We need the plate that joins a drone's rotor motor and its speed controller to the pod at the end of the arm. The motor's axis is the datum.

Below, the pod offers four lugs at 37 mm radius, on the 45° diagonals, inside a round seat of 84.2 mm. M3 screws come up through them. On top sits the motor: four M4 threads on a 36 mm circle, also on the diagonals, and a 14 mm shaft end that must not touch. Its bell turns 6 mm above its mounting face, out to 87 mm diameter.

The controller hangs underneath by two M3 screws at x = ±33.5 mm and gives off its heat upward. Three motor leads, 3 mm thick, pass from it to the windings at y = 30 mm, x = −6, 0 and 6. Cooling air should pass too.

The rotor pulls up with 80 N and twists with 3 N m. Quantity: 1,200 a year, outdoors.

Everything here lies in one plane, so a laser-cut disc of 3 mm 6061-T6 does the job without tooling. Aluminium also spreads the controller's heat. It is anodised against weather.

The disc is 84 mm, so the pod's seat centres it with 0.1 mm all round. A 16 mm hole clears the shaft end by 1 mm all round. Two notches, 34 mm wide, open to the rim from y = ±23 mm; one passes the three leads, and both let air through.

Each lug takes 80 / 4 = 20 N. From motor screw to lug is 19 mm, so the moment is 380 N mm. Even 15 mm of plate width, with a section modulus of 22.5 mm³, sees only 17 MPa.

The screws come from below, so the lug positions have 4.2 mm holes for clinch nuts: 3 mm of aluminium alone is a short thread for a part that is taken off in service. The controller's two light screws go into threads in the plate itself.

The part in OpenSCAD (millimetres):

```openscad
// Motor plate.

$fn = 192;

CLEAR_M4 = 4.5;  // clearance hole
PLATE_T = 3;
MOTOR_PLATE_D = 84;
PHASE_WINDOW = [34, 24];
PHASE_Y = 30;
POD_LUGS_R = 37;
MOTOR_SHAFT = 12;
MOTOR_BOLTS_R = 18;  // motor base: 4 x M4 on a 36 circle
ESC_EARS = 33.5;
CLINCH_D = 4.2;

module circle_of(radius, count = 4, start = 45) {
    for (k = [0 : count - 1])
        rotate(start + 360 * k / count)
            translate([radius, 0])
                children();
}

module rounded_rectangle(size, r) {
    offset(r = r)
        square([size[0] - 2 * r, size[1] - 2 * r], center = true);
}

linear_extrude(height = PLATE_T)
    difference() {
        circle(d = MOTOR_PLATE_D);
        circle(r = MOTOR_SHAFT / 2 + 2);
        for (side = [-1, 1])
            translate([0, side * (PHASE_Y + 5)])
                rounded_rectangle(PHASE_WINDOW, 6);
        circle_of(POD_LUGS_R)
            circle(d = CLINCH_D);
        circle_of(MOTOR_BOLTS_R)
            circle(d = CLEAR_M4);
        for (side = [-1, 1])
            translate([side * ESC_EARS, 0])
                circle(r = 1.5);
    }
```
